The bell closes the top of an outrunner motor, joining its steel magnet ring to the shaft and giving the propeller its seat. With heights from the motor's foot, the ring is 37.3 mm outside, 33.9 mm inside and ends at 27 mm; the magnets inside it must stop at 25 mm; and the windings reach 27.5 mm, within a 31 mm circle. The shaft has a 5.512 mm seat and a collar that bears at 28.8 mm, and the propeller's 5.1 mm bore hub sits at 35 mm, driven by friction alone. It passes 0.64 N m at 14,300 rpm and must let cooling air through; 40,000 a year, in the open.

It has to run true at 14,300 rpm, so shaft hole and ring seat are turned in one chucking from 7075-T6, which is light and strong. The vents are milled afterwards.

A 33.86 mm spigot enters the ring with 0.04 mm for glue, and its end at 25 mm stops the magnets. The rim above it rests on the ring. The web is 2.2 mm thick and clears the windings by 1.3 mm.

Five vents leave spokes 3 mm wide. At their middle radius of about 12.5 mm each spoke takes 0.64/0.0125/5 = 10 N sideways, which bends it with only about 10 MPa, so the air gets most of the area.

The shaft's hole is 5.5 mm, a light press of 0.012 mm that loads the boss to about a third of its yield; the collar below carries the nut's pull. The boss rises to a 14 mm seat for the propeller. Six V-cuts across it, 0.3 mm deep, bite into the hub and help the friction.

CAD program (CadQuery, mm):

```python
"""Motor bell."""

import math
import cadquery as cq

MOTOR_D = 37.3
STATOR_H = 15
STATOR_Z = 10
GLUE_PLAY, LEAD_IN = 0.04, 0.3
RING_Z, RING_H = 7, 20
RING_WALL = 1.7  # carries half a magnet's flux at 1.65 T
BELL_Z = STATOR_Z + STATOR_H  # the spigot's end stops the magnets
BELL_TOP, BELL_CHAMFER = 31, 0.6
BELL_WEB, BELL_BORE = 2.2, 32.2
SEAT_Z, SEAT_D, SEAT_CONE = 35, 14, 1.5
SEAT_CUTS, SEAT_CUT_DEPTH = 6, 0.3  # V-cuts across the seat, which bite the propeller's hub
SPOKES, SPOKE_W, VENT_R, VENT_CORNER = 5, 3, (9.3, 15.8), 1.6
SHAFT_SEAT_D = 5.5
RING_BORE = MOTOR_D - 2 * RING_WALL


def section(points):
    """Half a section (radius, height) to revolve about z."""
    return cq.Workplane("XZ").polyline(points).close()


def vent_sketch():
    """The five air windows between the bell's spokes."""
    return (
        cq.Sketch()
        .circle(VENT_R[1])
        .circle(VENT_R[0], mode="s")
        .parray(MOTOR_D / 4, 0, 360, SPOKES)
        .rect(MOTOR_D / 2, SPOKE_W, mode="s")
        .reset()
        .vertices()
        .fillet(VENT_CORNER)
        .reset()
    )


r, spigot, bore, c = MOTOR_D / 2, (RING_BORE - GLUE_PLAY) / 2, SHAFT_SEAT_D / 2, LEAD_IN
rim, web = RING_Z + RING_H, BELL_TOP - BELL_WEB
bell = section([(bore + c, web), (BELL_BORE / 2, web), (BELL_BORE / 2, BELL_Z), (spigot - c, BELL_Z), (spigot, BELL_Z + c), (spigot, rim),
                (r, rim), (r, BELL_TOP - BELL_CHAMFER), (r - BELL_CHAMFER, BELL_TOP), (SEAT_D / 2 + SEAT_CONE, BELL_TOP),
                (SEAT_D / 2, BELL_TOP + SEAT_CONE), (SEAT_D / 2, SEAT_Z), (bore, SEAT_Z), (bore, web + c)]).revolve(360, (0, 0, 0), (0, 1, 0))
bell = bell.cut(cq.Workplane("XY").placeSketch(vent_sketch()).extrude(BELL_TOP))
bell = (
    bell.edges()
    .filter(lambda e: abs(e.Center().z - BELL_TOP) < 0.01 and not e.IsClosed())
    .chamfer(BELL_CHAMFER)
)

side = SEAT_CUT_DEPTH * math.sqrt(2)
seat_cut = (
    cq.Workplane("XY")
    .box(SEAT_D + 1, side, side)
    .rotate((0, 0, 0), (1, 0, 0), 45)
    .translate((0, 0, SEAT_Z))
)
for i in range(SEAT_CUTS):
    bell = bell.cut(seat_cut.rotate((0, 0, 0), (0, 0, 1), i * 180 / SEAT_CUTS))

result = bell
```
